A 9 kg battery lies in the hull of a small tracked vehicle and must not jump on rough ground. Design the piece that holds it down, 100 a year.

The battery is 320 mm across (x), 230 mm fore and aft (y) and 125 mm high. Take the tops of four M5 threaded standoffs as zero height, and the battery's centre as x = y = 0. The standoffs are at x = ±177, y = ±22. The battery's top is at +121.5 mm. Between it and your piece goes a 3 mm foam pad, which should be squeezed by about a quarter.

The terminals' edges begin 59 mm fore and aft of the centre and must stay free. The hull's walls are at x = ±222. Allow for 3.5 g upward, about 310 N. The piece comes off whenever the battery is changed. The bay is closed but can be damp.

Four standoffs in two pairs suggest a single bridge over the battery. I laser-cut a strip of 1.5 mm S235 and fold it four times across: foot, leg, top, leg, foot. The top's two long edges are folded up. It is zinc-plated against damp, because paint would be scraped off each time it is removed.

It is 70 mm wide, and 78 mm over the folded edges, which leaves 20 mm to the nearest terminal. The legs stand 1 mm clear of the battery on each side, so they also keep it from sliding sideways. The underside of the top is drawn 2.25 mm above the battery, to squeeze the 3 mm pad by a quarter when the screws are tight.

At 310 N each leg pulls 155 N. The foot bends over the 15 mm from leg to screws, and is weakest across the two holes: 155 × 15 / 22 mm³ = 106 MPa, well under the steel's yield. The 6 mm holes give the M5 screws room for folding errors.

A flat top is too limp. Even with its ends held rigidly, 35 N spread along it bows it up by 0.75 mm, so the middle of the pad is hardly squeezed. The full 310 N, spread evenly, would give 310 × 323 / 12 / 26 mm³ = 321 MPa, above the steel's yield of 235 MPa. So both long edges stand 20 mm high, which raises the top's second moment of area from 20 to about 5300 mm⁴. They stop 20 mm short of the legs, to leave room for the tool that folds those. Even if the legs gave the top's ends no hold, 310 N would bow it by only about 0.2 mm, and 35 N by 0.03 mm. The stress is highest where the folded edges stop: (155 × 21 − 0.96 × 21² / 2) / 26 mm³ = 117 MPa, half the yield.

The part in FreeCAD (millimetres):

```python
"""Battery strap."""

import FreeCAD as App
import Part
from FreeCAD import Vector

FLOOR = 100
BELLY_T = 2
BEND_R = 2.5
COVER_T = 1.5
STANDOFF_H = 10
BATTERY = (320, 230, 125)
PAD_T = 3
STRAP_W = 70
STRAP_FOOT = 26
TRAY_Z = FLOOR + BELLY_T
BATTERY_Z = TRAY_Z + COVER_T + PAD_T
BATTERY_TOP = BATTERY_Z + BATTERY[2]
STRAP_X, STRAP_Z = BATTERY[0] / 2 + 1 + COVER_T / 2, FLOOR + STANDOFF_H
STRAP_HIGH = BATTERY_TOP + 0.75 * PAD_T + COVER_T / 2 - STRAP_Z
STRAP_LINE = [(-STRAP_X - STRAP_FOOT, COVER_T / 2), (-STRAP_X, COVER_T / 2), (-STRAP_X, STRAP_HIGH), (STRAP_X, STRAP_HIGH), (STRAP_X, COVER_T / 2), (STRAP_X + STRAP_FOOT, COVER_T / 2)]
STRAP_SCREWS = [(i * 177, j * 22) for i in (-1, 1) for j in (-1, 1)]
STRAP_HOLE = 6
EDGE_H, EDGE_SHORT = 20, 20  # the top's folded edges: height from its underside, and distance from each leg
EDGE_Y, EDGE_TOP = STRAP_W / 2 + BEND_R + COVER_T / 2, STRAP_HIGH - COVER_T / 2 + EDGE_H  # the bends lie outside the strip, and need no relief cuts
EDGE_LINE = [(-EDGE_Y, EDGE_TOP), (-EDGE_Y, STRAP_HIGH), (EDGE_Y, STRAP_HIGH), (EDGE_Y, EDGE_TOP)]


def bent(line, t, normal):
    """The section of sheet t thick, bent at right angles along a centre line."""
    r = BEND_R + t / 2
    dirs = [(b - a).normalize() for a, b in zip(line, line[1:])]
    sides, starts, ends = [], [], []
    for d in (-t / 2, t / 2):
        start = line[0] + normal.cross(dirs[0]) * d
        end = line[-1] + normal.cross(dirs[-1]) * d
        edges, last = [], start
        for corner, u, v in zip(line[1:-1], dirs, dirs[1:]):
            centre = corner - u * r + v * r
            a = corner - u * r + normal.cross(u) * d
            b = corner + v * r + normal.cross(v) * d
            middle = centre + (u - v).normalize() * (a - centre).Length
            edges += [Part.makeLine(last, a), Part.Arc(a, middle, b).toShape()]
            last = b
        edges.append(Part.makeLine(last, end))
        sides.append(edges)
        starts.append(start)
        ends.append(end)
    outline = sides[0] + [Part.makeLine(*ends)] + sides[1][::-1] + [Part.makeLine(*starts)]
    return Part.Face(Part.Wire(outline))


def extrude_both(face, direction, amount):
    """The face extruded by amount each way."""
    return face.translated(direction * -amount).extrude(direction * (2 * amount))


X, Y = Vector(1, 0, 0), Vector(0, 1, 0)

strap = extrude_both(bent([Vector(x, 0, z) for x, z in STRAP_LINE], COVER_T, Y), Y, STRAP_W / 2)
edges = extrude_both(bent([Vector(0, y, z) for y, z in EDGE_LINE], COVER_T, X), X, STRAP_X - COVER_T / 2 - EDGE_SHORT)
strap = strap.fuse(edges).removeSplitter()
holes = [Part.makeCylinder(STRAP_HOLE / 2, COVER_T + 2, Vector(x, y, -1)) for x, y in STRAP_SCREWS]
strap = strap.cut(holes)

result = strap
Part.show(result)
```
